Where a drone's round arm meets its square end fitting there is a step that catches straps and sleeves, and this part is to smooth it over. The arm is a 40 mm carbon tube. The fitting's end face is 43 mm square and centred on the tube, and a 5 mm pin lies flush in the tube 22 mm from that face and should be covered. The part slides on from the tube's other end before the arm is built in, may take up to 100 mm of its length, carries no load and lives outdoors. Yearly need: 300.

Nothing loads this part, so it can be thin and light. Its outside changes from square to round, which suits powder printing in PA12: 300 a year don't justify a mould.

The first 38 mm stay 43 mm square, with their flat sides in line with the fitting's, and cover the pin. Their corners are rounded to only 2 mm, which leaves a step of 0.8 mm to the fitting's sharp corners. With 8 mm these would stand 3.3 mm proud and still catch straps. From there the shape tapers to 42.2 mm at 84 mm, so the step onto the tube is only about 1 mm. The bore is 40.3 mm, which slides over a stock tube and leaves room for glue. It touches the tube along the middle of each flat side, where 1.35 mm of wall remains. The corners are hollow behind a 1.6 mm wall. At the square end a 3.2 mm wall closes these hollows and gives a firm face against the fitting.

The part in FreeCAD (millimetres):

```python
"""Boom fairing."""

import math

import FreeCAD as App
import Part
from FreeCAD import Vector

BOND = 0.3
JUNCTION_H = 43
BOOM_D = 40
FAIRING_L, FAIRING_SQUARE_L, FAIRING_TIP_D, FAIRING_CORNER, FAIRING_WALL = 84, 38, 42.2, 2, 1.6  # the corner's radius must exceed the wall


def rounded_square(x, size, radius):
    half = size / 2
    flat = half - radius
    middle = flat + radius * math.sqrt(0.5)
    edges = []
    for angle in (0, 90, 180, 270):
        turn = App.Rotation(Vector(1, 0, 0), angle)
        a, b, c, d = [turn.multVec(Vector(x, y, z)) for y, z in ((half, -flat), (half, flat), (middle, middle), (flat, half))]
        edges.append(Part.LineSegment(a, b).toShape())
        edges.append(Part.Arc(b, c, d).toShape())
    return Part.Wire(edges)


def fairing_form(depth):
    sections = []
    for x, size, radius in ((-2 * depth, JUNCTION_H, FAIRING_CORNER), (-FAIRING_SQUARE_L, JUNCTION_H, FAIRING_CORNER), (-FAIRING_L, FAIRING_TIP_D, FAIRING_TIP_D / 2 - 0.5)):
        sections.append(rounded_square(x, size - 2 * depth, radius - depth))
    return Part.makeLoft(sections, True, True)


fairing = fairing_form(0).cut(fairing_form(FAIRING_WALL))
fairing = fairing.cut(Part.makeCylinder((BOOM_D + BOND) / 2, FAIRING_L, Vector(-FAIRING_L, 0, 0), Vector(1, 0, 0)))

result = fairing
Part.show(result)
```
